This piece joins a robot's forearm to the reducer that rolls it, and a shaft seal of 100 × 120 × 8 mm must run on it. Measure forward from the reducer's output face. That face is 76 mm across, with twelve M4 threads 6 mm deep on a 57 mm circle and a 3 mm dowel on the same circle. The fixed case round it is 90 mm across and ends at -3; the heads of its twelve M4 screws, on a 102 mm circle, reach to -8. In the middle of the face the reducer's fast input shaft, 35 mm across, stands out to +1. The seal lies between -6.5 and +1.5, and the elbow's nose ends at +2.

The forearm tube seats at +19 with a 128 mm flange, a spigot 84 × 3.5 mm, eight M6 screws and a 5 mm dowel on a 108 mm circle. A cable tube of 27 mm, with a 49 × 3 mm flange and three M3 screws on a 42 mm circle, passes through the middle. Peak torque is 137 N m, coolant splashes it, and a 5 mm gauge plate must find zero from the top of the rim. Each dowel lies midway between two screws, the reducer's at the top and the tube's at the bottom. 600 a year.

Everything that matters here is round and must run true, so the hub is turned from 6061 bar, with the reducer's pilot and the seal's track cut in one chucking. It is hard anodised, because a lip would soon wear a groove in bare aluminium.

The track is a 100 mm collar that reaches back over the reducer's case with 1 mm of air all round, and has a chamfered tip to open the lip. Ahead of it the rim widens to 128 mm, 2 mm clear of the nose.

A 15 mm web takes the twelve M4 screws. At 5 kN of preload and a friction of 0.12 they hold 12 × 600 × 0.0285 = 205 N m, against 137. Their heads lie in a 4 mm recess that also centres the tube's spigot.

The M6 threads go right through the 15 mm rim. Each face has an O-ring groove inside its joint, and a 5 mm notch in the rim takes the gauge.

The part in FreeCAD (millimetres):

```python
"""J4 hub. z runs forward from the back of the rim, so the reducer's output face is at z = -4; x is up."""

import math
import FreeCAD as App
import Part
from FreeCAD import Vector

FACE_GROOVE = (2.381, 1.6)  # width and depth for an O-ring with a cord of 2
CLEARANCE = {3: 3.4, 4: 4.5, 5: 5.5, 6: 6.6, 8: 9, 10: 11}
NOTCH = 5  # an axis is at zero when a stepped gauge plate of this thickness enters the notches of both its links
J4_UNIT = {"body": 90, "out_z": 21, "out": 76, "out_pcd": 57, "out_screws": 12}
NOSE_X = 203
J4_SEAT_X = 180
J4_SEAL, J4_NOTCH_R = (100, 120, 8), (63, 58.5)  # shaft seal in the nose; roots of the notches in nose and hub
HUB_X = 205
HUB_D = 128
TUBE_X = 220
TUBE_SPIGOTS = (84, 70)
TUBE_PCD = (108, 88)
TUBE_SCREWS = 8
SEAL_PLAY = 0.5  # beside the shaft seals of J4 and J5, whose lips face the water outside
# dowels: diameter, length, spot
HUB_DOWEL = (3, 8, (J4_UNIT["out_pcd"] / 2, 0))
TUBE_DOWELS = (5, 12, (-TUBE_PCD[0] / 2, 0)), (4, 10, (-TUBE_PCD[1] / 2, 0))
FACE_RINGS = {"J4 face": 67, "Hub": 91}  # bore


def polar(r, degrees):
    return r * math.cos(math.radians(degrees)), r * math.sin(math.radians(degrees))


def ring(pcd, count, start=0):
    return [polar(pcd / 2, start + 360 * k / count) for k in range(count)]


def turned(profile):
    """A solid of revolution about z from corners (radius, z)."""
    points = [Vector(r, 0, z) for r, z in profile]
    face = Part.Face(Part.makePolygon(points + points[:1]))
    solid = face.revolve(Vector(0, 0, 0), Vector(0, 0, 1), 360)
    if solid.Volume < 0:
        solid.reverse()
    return solid


def holes(spots, d, start, end):
    return [Part.makeCylinder(d / 2, end - start, Vector(x, y, start)) for x, y in spots]


def ring_groove(name, z):
    """The groove of an O-ring, with its lower side at z."""
    d, (width, depth) = FACE_RINGS[name] + 2, FACE_GROOVE
    inner, outer = (d - width) / 2, (d + width) / 2
    return turned([(inner, z), (outer, z), (outer, z + depth), (inner, z + depth)])


def dowel_hole(dowel, z, way):
    """A blind reamed hole from height z, upwards if way is 1 and downwards if it is -1."""
    d, length, (x, y) = dowel
    depth = length / 2
    pilot, drilled = d - 0.2, depth + 1  # the hole under the reamer
    point = drilled + pilot / 2 * math.tan(math.radians(20))
    profile = [(0, 0), (d / 2, 0), (d / 2, depth), (pilot / 2, depth), (pilot / 2, drilled), (0, point)]
    return turned([(r, z + way * h) for r, h in profile]).translated(Vector(x, y, 0))


def zero_notch(root, height, length=12):
    """From its round end at root it runs outwards along x, from z = 0 up to height."""
    r = NOTCH / 2
    end = Part.makeCylinder(r, height, Vector(root + r, 0, 0))
    slot = Part.makeBox(length - r, NOTCH, height, Vector(root + r, -r, 0))
    return slot.fuse(end).removeSplitter()


J4_SEAL_X = NOSE_X - J4_SEAL[2] - SEAL_PLAY
HUB_LENGTH, HUB_SEAT = TUBE_X - HUB_X, J4_SEAT_X + J4_UNIT["out_z"] - HUB_X
HUB_FLOOR = HUB_LENGTH - 4
LINER_D = 27
LINER_PCD = 42
LINER_SCREWS = ring(LINER_PCD, 3, 60)
HUB_TIP, HUB_TRACK = J4_SEAL_X - HUB_X - 0.5, J4_SEAL[0] / 2  # the J4 seal runs on this collar, which is hard anodised
outside = [(HUB_TRACK - 0.6, HUB_TIP), (HUB_TRACK, HUB_TIP + 1.6), (HUB_TRACK, 0),
           (HUB_D / 2 - 1, 0), (HUB_D / 2, 1), (HUB_D / 2, HUB_LENGTH - 0.5), (HUB_D / 2 - 0.5, HUB_LENGTH)]
bore = [(J4_UNIT["body"] / 2 + 1, HUB_TIP), (J4_UNIT["body"] / 2 + 1, HUB_SEAT - 2),
        (J4_UNIT["out"] / 2 + 0.3, HUB_SEAT - 2), (J4_UNIT["out"] / 2, HUB_SEAT - 1.7),
        (J4_UNIT["out"] / 2, HUB_SEAT), (18.5, HUB_SEAT), (18.5, HUB_SEAT + 2), (LINER_D / 2 + 0.1, HUB_SEAT + 2),
        (LINER_D / 2 + 0.1, HUB_FLOOR - 0.5), (LINER_D / 2 + 0.6, HUB_FLOOR), (TUBE_SPIGOTS[0] / 2, HUB_FLOOR),
        (TUBE_SPIGOTS[0] / 2, HUB_LENGTH - 0.5), (TUBE_SPIGOTS[0] / 2 + 0.5, HUB_LENGTH)]

hub = turned(outside + bore[::-1])

# reducer side
cuts = [ring_groove("J4 face", HUB_SEAT),
        dowel_hole(HUB_DOWEL, HUB_SEAT, 1),
        zero_notch(J4_NOTCH_R[1], 8)]

# tube side
cuts += [dowel_hole(TUBE_DOWELS[0], HUB_LENGTH, -1),
         ring_groove("Hub", HUB_LENGTH - FACE_GROOVE[1])]
# J4 output screws
cuts += holes(ring(J4_UNIT["out_pcd"], J4_UNIT["out_screws"], 180 / J4_UNIT["out_screws"]), CLEARANCE[4], HUB_SEAT, HUB_FLOOR)
# tube screws
cuts += holes(ring(TUBE_PCD[0], TUBE_SCREWS, 22.5), 6, 0, HUB_LENGTH)
# cable tube screws
cuts += holes(LINER_SCREWS, 3, HUB_SEAT, HUB_FLOOR)

result = hub.cut(cuts)
Part.show(result)
```
